The carrier links a motor's magnet ring to its hollow shaft and passes 18 N m at up to 120 rpm. Heights are from the motor's underside.

The shaft is 50 mm across with a 6 mm parallel key, standing 2.5 mm proud from 39 to 53 mm with round ends. A circlip on it ends at 36 mm. At 62 mm the carrier meets a bearing and may touch only its inner ring, which reaches 27.6 mm radius. The fixed bearing boss, 39 mm in radius, hangs down to 56 mm.

The magnet ring has a 98 mm bore and lies between 43.5 and 72.5 mm. A sensor ring, 76 x 62 x 3 mm, hangs below with its top at 39.2 mm. A fixed guard underneath has its floor at 34.6 mm and wall at 55.7 mm radius.

Both rings must run true. 20,000 a year.

A boss hangs where a plain disc's hub would go, so the carrier is a cup: hub inside, rim outside, and a 3.5 mm web low down. The bearing then sits within the length of the magnets.

A380 die casting gives this shape with little waste. Bore and magnet seat are turned in one chucking, so that the magnets run true to the shaft; the keyway is broached.

The rim is about 3 mm thick. Bonding suits the magnet ring: 18 N m at 49 mm is 367 N over some 8,900 mm², or 0.04 MPa. A ledge of 52 mm radius sets the ring's height, and a short spigot below centres the sensor ring.

The hub ends at 54 mm, 2 mm under the boss. From there a nose of about 27 mm radius rises to the bearing and touches only its inner ring. The key's straight flank presses on the aluminium with about 40 MPa.

The model, in FreeCAD:

```python
"""Rotor carrier."""

import math
import FreeCAD as App
import Part
from FreeCAD import Vector

MOTOR_H = 87.5
STOCK = 0.5
STACK = 25
STACK_TOP = 70.5
MAGNET_BORE = 98
MAGNET_OVERHANG = 2
BOND = 0.03
UPPER_BEARING = (50, 65, 7)
UPPER_BEARING_Z = 62
KEY_W = 6
KEYWAY = 2.8
HUB_END, HUB_R, NOSE_R, NOSE_Z, WEB_Z, LEDGE_R = 36.1, 31, 27.2, 54, 39.2, 52  # rotor carrier


def corners(points):
    """For each corner (x, z) or (x, z, radius) of a closed outline: the point, or its arc's start, middle and end."""
    out = []
    for before, here, after in zip(points[-1:] + points[:-1], points, points[1:] + points[:1]):
        p = Vector(here[0], 0, here[1])
        if len(here) < 3:
            out.append((p,))
            continue
        a = (Vector(before[0], 0, before[1]) - p).normalize()
        b = (Vector(after[0], 0, after[1]) - p).normalize()
        half = math.acos(a.dot(b)) / 2
        leg = here[2] / math.tan(half)
        out.append((p + a * leg, p + (a + b).normalize() * (here[2] * (1 / math.sin(half) - 1)), p + b * leg))
    return out


def section(*points):
    """A half section (radius, z) or (radius, z, corner radius) to revolve about z."""
    ends, edges = corners(points), []
    for here, after in zip(ends, ends[1:] + ends[:1]):
        if len(here) == 3:
            edges.append(Part.Arc(*here).toShape())
        edges.append(Part.LineSegment(here[-1], after[0]).toShape())
    return Part.Face(Part.Wire(edges))


UPPER_JOURNAL_R = UPPER_BEARING[0] / 2
LEDGE_Z, CARRIER_TOP = STACK_TOP - STACK - MAGNET_OVERHANG, STACK_TOP + MAGNET_OVERHANG
CARRIER_BORE_R, CARRIER_R, KEYWAY_W = UPPER_JOURNAL_R + 0.015, MAGNET_BORE / 2 - BOND, KEY_W + 0.02
CARRIER_RIM = ((CARRIER_R - 0.6, CARRIER_TOP), (CARRIER_R, CARRIER_TOP - 0.6), (CARRIER_R, LEDGE_Z), (LEDGE_R, LEDGE_Z))
CARRIER_INSIDE = ((CARRIER_BORE_R + 0.4, UPPER_BEARING_Z), (CARRIER_BORE_R, UPPER_BEARING_Z - 0.4), (CARRIER_BORE_R, HUB_END))
CARRIER_BACK = ((HUB_R - BOND - 0.3, HUB_END), (HUB_R - BOND, HUB_END + 0.3), (HUB_R - BOND, WEB_Z), (LEDGE_R, WEB_Z))


def carrier_casting():
    bore, rim, ledge, top = UPPER_JOURNAL_R, MAGNET_BORE / 2, LEDGE_Z, CARRIER_TOP
    return section(
        (bore - 0.8, HUB_END - STOCK), (HUB_R + 0.4, HUB_END - STOCK), (HUB_R + 0.6, WEB_Z - STOCK, 0.8), (LEDGE_R + 0.6, WEB_Z - STOCK), (LEDGE_R + 0.4, ledge + STOCK),
        (rim + 0.8, ledge + STOCK, 0.8), (rim + 0.3, top + STOCK), (rim - 2.7, top + STOCK), (rim - 3.5, WEB_Z + 3.5, 1.5), (HUB_R, WEB_Z + 3.5, 1.5),
        (HUB_R - 0.5, NOSE_Z, 1), (NOSE_R + 0.3, NOSE_Z, 1), (NOSE_R, UPPER_BEARING_Z + STOCK), (bore - 0.2, UPPER_BEARING_Z + STOCK),
    ).revolve(Vector(0, 0, 0), Vector(0, 0, 1), 360)


machined = section(
    *CARRIER_BACK, *reversed(CARRIER_RIM), (40, CARRIER_TOP), (40, UPPER_BEARING_Z), *CARRIER_INSIDE
).revolve(Vector(0, 0, 0), Vector(0, 0, 1), 360)
keyway = Part.makeBox(UPPER_JOURNAL_R + KEYWAY, KEYWAY_W, MOTOR_H, Vector(0, -KEYWAY_W / 2, 0))
carrier = carrier_casting().common(machined).cut(keyway).removeSplitter()

result = carrier
Part.show(result)
```
